A kiosk's left outer skin, a 1.5 mm steel sheet 1,700 mm high, stands clear of the frame and needs backing where people lean on it with 150 N. Measured from the skin's outer face, its inner face lies at 1.5 mm, and the frame's horizontal ties, 40 mm high and 578 mm long, begin at 40 mm. The piece bridges that gap at two of the ties, which makes 600 a year.

The gap is 38.5 mm wide and the load is only a lean, so a solid bar would be wasted weight. A U-channel folded from 1.5 mm DC01 fills it: the web spans the gap, and two 24 mm flanges lie flat against skin and tie. Steel is chosen because both neighbours are steel and the flanges are stitch welded to them.

The flanges are lower than the tie. Set at its middle, they leave 8 mm of tie above and below for the weld. The channel is 478 mm long and ends 50 mm short of the tie at each end. Spread over that length, 150 N presses the web with about 0.2 MPa, but the web lies at the flanges' lower edge, so the lean bends it too. A push at the skin flange's upper edge acts 23 mm from the web and bends it with about 19 MPa, or about 90 MPa where only 100 mm of the length carries it. DC01 yields at 140 MPa or more, so the channel holds. Both bends have an inside radius of one sheet thickness, and there are no holes.

The model, in CadQuery:

```python
"""Side channel. Carries the left side on the frame's ties"""

import cadquery as cq

SKIN = 1.52
DEPTH_OVER_ALL = 737
PROUD = 37  # how far the kiosk's front trim stands out from the cabinet
DEPTH = DEPTH_OVER_ALL - PROUD
TUBE = 40
HALF = TUBE / 2
LEFT_X = 60
RAIL_END = 1150
FRONT_Y, REAR_Y = 60, DEPTH - SKIN - HALF
RAIL_X = (LEFT_X - HALF, RAIL_END)
TIE_Y = (FRONT_Y + HALF, REAR_Y - HALF)


def span(ends):
    return ends[1] - ends[0]


LENGTH = span(TIE_Y) - 100
WIDTH = RAIL_X[0] - SKIN
HEIGHT = 24

# the inside radii are one thickness
inside = (
    cq.Workplane("XY", origin=(2 * SKIN, 0, SKIN - HEIGHT / 2))
    .box(WIDTH - 2 * SKIN, LENGTH, HEIGHT, centered=(False, True, False))
    .faces("<Z")
    .edges("|Y")
    .fillet(SKIN)
)

result = (
    cq.Workplane("XY", origin=(SKIN, 0, -HEIGHT / 2))
    .box(WIDTH, LENGTH, HEIGHT, centered=(False, True, False))
    .faces("<Z")
    .edges("|Y")
    .fillet(2 * SKIN)
    .cut(inside)
)
```
